- Floor board of a stand that holds a 13.7 kg drone while it is prepared. It ties three upright posts together; the posts reach the floor themselves and carry the weight.
- Datum: floor z = 0, centreline y = 0, x forward.
- Two front posts: inner faces at y = ±107, from x = -44.5 to 48.5. One 4.8 x 38 tapping screw passes through each 18 mm post at x = 8, z = 9.
- Rear post: front face at x = -777, 80 wide, 18 thick, with two such screws at y = ±25, z = 9.
- A cross board 18 thick and 214 long is glued on top from x = 29 to 47, and a central gusset 18 thick runs 80 forward from the rear post. Both need an upper face at z = 18.
- Loads: knocks and the twist of lifting the stand by one post. Damp floors.
- 60 a year.

The board has to keep three posts in place and give their screws something to bite. I rout it from 18 mm plywood and oil it against damp, but only after the cross board and gusset are glued on, since glue does not hold on oiled wood. The posts follow the oil, so that the edges behind them get it too. That thickness puts the upper face at z = 18 and the screws, at z = 9, in the middle of the edge.

At the front it is 214 mm wide with straight sides from x = -49.5 to 47.5, so each post bears along 92 of its 93 mm. From there it tapers to 80 mm, the rear post's width, since nothing is fixed to the sides between them.

Each screw leaves 20 mm in the board after passing an 18 mm post. The four edge holes are 3.4 mm in diameter and 24 mm deep: the screw does not bottom, and the plies are less likely to split. The rear holes run forward and the front ones inward, square to the faces they pull against.

CAD program (CadQuery, mm):

```python
"""Cradle base."""

import cadquery as cq

LEFT, RIGHT = 1, -1
SIDES = (LEFT, RIGHT)
PLY = 18
POST_Y = 107
POST_X = 2
POST_W = 93
REAR_POST_X = -795
REAR_POST_W = 80
POST_SCREWS = [(8, 9), (38, 58)]
REAR_SCREWS = (-25, 25)

REAR_POST_FRONT = REAR_POST_X + PLY

PILOT_D, PILOT_DEPTH = 3.4, 24

front, half = POST_X + POST_W / 2 - 1, REAR_POST_W / 2
base = (
    cq.Workplane("XY")
    .polyline([
        (REAR_POST_FRONT, -half),
        (POST_X - POST_W / 2 - 5, -POST_Y),
        (front, -POST_Y),
        (front, POST_Y),
        (POST_X - POST_W / 2 - 5, POST_Y),
        (REAR_POST_FRONT, half),
    ])
    .close()
    .extrude(PLY)
)

for s in SIDES:
    base = base.cut(
        cq.Workplane("XZ", origin=(POST_SCREWS[0][0], s * POST_Y, PLY / 2))
        .circle(PILOT_D / 2)
        .extrude(s * PILOT_DEPTH)
    )

base = base.cut(
    cq.Workplane("YZ", origin=(REAR_POST_FRONT, 0, PLY / 2))
    .pushPoints([(y, 0) for y in REAR_SCREWS])
    .circle(PILOT_D / 2)
    .extrude(PILOT_DEPTH)
)

result = base
```
